- Ring round the clear plate of a lunch box lid. Six latches press on it, and it takes the knocks.
- Datum: the box's flange, 223 x 158 mm, corners R49, top at height 53.5. Insets run inward, heights from the table, in mm; stay within the flange.
- Clear plate, brittle: edge at inset 3.1, top 65, underside 63, lower edge bevelled 0.5 at 45 degrees. Its raised border starts at inset 16.1. The seal's channel hangs under it from inset 4.45, down to 57.7. It must press out for washing, without glue or welding.
- Guide ribs on the box: outer face at inset 2.5, up to 58.5.
- Latches: 34 wide, at ±41.5 on the long sides and mid-ends. They swing in from outside and lie at 67.5, as far as inset 15.5. Each has a bead 24 long and 1.5 high, insets 10 to 13, outer face at 57 degrees, inner at 45.
- Loads: 30 N from a finger; the seal lifts the plate with 32 N.
- 70 °C wash; 200,000 a year.

The brittle plate can't flex, so the ring must. It is injection moulded in PP as an angle section. The 2.5 mm top fills the height between plate and latches and lies flat on the plate. The skirt is 2.2 mm thick, close enough to the top for the ring to shrink evenly, and clears the guide ribs by 0.3 mm.

Six barbs, each 12 mm long, reach 1 mm under the plate's edge. Their 45 degree backs bear on its bevel, which centres the plate and lets it be pushed out. They are moulded through slots in the top that the latches cover.

Each latch bead drops into a groove 1.6 mm deep. This leaves 0.9 mm of floor, which the plate supports from below. The outer top edge has a 3 mm radius, so an incoming bead rides up on it. The skirt ends 1.5 mm above the flange, leaving the lid free to sink when pressed.

The part in CadQuery (millimetres):

```python
"""Frame."""

from math import radians, tan
import cadquery as cq

LENGTH, WIDTH, CORNER = 223, 158, 49
ROOT = 0.5
SHUT_OFF = 3  # draft of the mould's blades, where steel shuts on steel
LATCH_PITCH = 83
FRAME_WIDTH, FRAME_BOTTOM, FRAME_TOP, FRAME_WALL = 15.5, 55, 67.5, 2.5
FRAME_ROUND, FRAME_INNER_ROUND, SKIRT_DRAFT = 3, 1.5, 1.5
BARB, BARB_LENGTH, BARB_LEAD = 1, 12, 3.5  # barbs with 45 degree backs; the window presses out for washing
LEDGE_TOP = FRAME_TOP - FRAME_WALL
SKIRT_WALL = 2.2  # nearly as thick as the top, so that the ring shrinks evenly and stays flat
SKIRT_INSET = 2.5  # the skirt's inner face, under the top
LID_WALL = 2
WINDOW_PLAY = 0.6
WINDOW_BEVEL = 0.5
WINDOW_INSET, LEDGE_BOTTOM = SKIRT_INSET + WINDOW_PLAY, LEDGE_TOP - LID_WALL
BARB_Z = LEDGE_BOTTOM + WINDOW_BEVEL - BARB  # a barb's crest; its back bears on the window's bevel and centres it
BEAD_INSET, BEAD_HEIGHT, BEAD_WIDTH, BEAD_LENGTH = 10, 1.5, 3, 24  # the catch
BEAD_BACK, BEAD_LEAD = 57, 45  # slopes of its faces; the back stands at 37 degrees to the latch's swing
GROOVE_PLAY = 0.2  # round the bead, in the frame
STATIONS = [
    cq.Location((x, y, 0), (0, 0, 1), angle)
    for x, y, angle in [
        (-LATCH_PITCH / 2, -WIDTH / 2, 0),
        (LATCH_PITCH / 2, -WIDTH / 2, 0),
        (LENGTH / 2, 0, 90),
        (LATCH_PITCH / 2, WIDTH / 2, 180),
        (-LATCH_PITCH / 2, WIDTH / 2, 180),
        (-LENGTH / 2, 0, 270),
    ]
]
START = (CORNER - LENGTH / 2, -WIDTH / 2)  # where the front's straight begins
SECTION = cq.Workplane("YZ", origin=(*START, 0))  # sections of the rings are drawn as (inset, height)
OUTLINE = (
    cq.Workplane("XY")
    .moveTo(*START)
    .lineTo(LENGTH / 2 - CORNER, -WIDTH / 2)
    .tangentArcPoint((CORNER, CORNER))
    .lineTo(LENGTH / 2, WIDTH / 2 - CORNER)
    .tangentArcPoint((-CORNER, CORNER))
    .lineTo(CORNER - LENGTH / 2, WIDTH / 2)
    .tangentArcPoint((-CORNER, -CORNER))
    .lineTo(-LENGTH / 2, CORNER - WIDTH / 2)
    .tangentArcPoint((CORNER, -CORNER))
    .wire()
)


def lean(height, angle):
    return height * tan(radians(angle))


def profile(*corners):
    """A closed section through corners (x, y) or (x, y, radius)."""
    points = [corner[:2] for corner in corners]
    sketch = cq.Sketch().polygon(points + points[:1])
    for x, y, radius in (corner for corner in corners if len(corner) == 3):
        sketch = sketch.vertices(cq.selectors.NearestToPointSelector((x, y, 0))).fillet(radius).reset()
    return sketch


def rib(length, *corners):
    """A straight rib at a station, from the corners of its section."""
    return cq.Workplane("YZ", origin=(-length / 2, 0, 0)).placeSketch(profile(*corners)).extrude(length)


def barb_slot():
    """The tapered slot under a latch through which a barb of the frame is moulded."""
    depth = FRAME_TOP - BARB_Z
    taper = 2 * lean(depth, SHUT_OFF)
    length, width = BARB_LENGTH + 0.1, WINDOW_PLAY + BARB + 0.1
    return (
        cq.Workplane("XY", origin=(0, (SKIRT_INSET + WINDOW_INSET + BARB) / 2, BARB_Z))
        .rect(length, width)
        .workplane(offset=depth)
        .rect(length + taper, width + taper)
        .loft()
    )


def bead(play=0):
    """The catch under a latch, at a station; with play, its groove in the frame."""
    front, back, depth = BEAD_INSET - play, BEAD_INSET + BEAD_WIDTH + 3 * play, BEAD_HEIGHT + play / 2
    return rib(BEAD_LENGTH + 8 * play, (front, FRAME_TOP), (front + lean(depth, 90 - BEAD_BACK), FRAME_TOP - depth, ROOT),
               (back - lean(depth, 90 - BEAD_LEAD), FRAME_TOP - depth, ROOT), (back, FRAME_TOP))


tip = WINDOW_INSET + BARB
# skirt and top
frame = SECTION.placeSketch(
    profile((0, FRAME_BOTTOM), (lean(FRAME_TOP - FRAME_BOTTOM, SKIRT_DRAFT), FRAME_TOP, FRAME_ROUND),
            (FRAME_WIDTH - 0.1, FRAME_TOP, FRAME_INNER_ROUND), (FRAME_WIDTH, LEDGE_TOP),
            (SKIRT_INSET, LEDGE_TOP, ROOT), (SKIRT_WALL, FRAME_BOTTOM))
).sweep(OUTLINE)

slot = barb_slot().val()
barb = rib(BARB_LENGTH, (SKIRT_WALL, BARB_Z + tip - SKIRT_WALL), (SKIRT_WALL, BARB_Z - BARB_LEAD),
           (tip, BARB_Z - 0.4), (tip, BARB_Z)).val()
groove = bead(GROOVE_PLAY).val()
for station in STATIONS:
    frame = frame.cut(slot.moved(station)).union(barb.moved(station)).cut(groove.moved(station))

result = frame
```
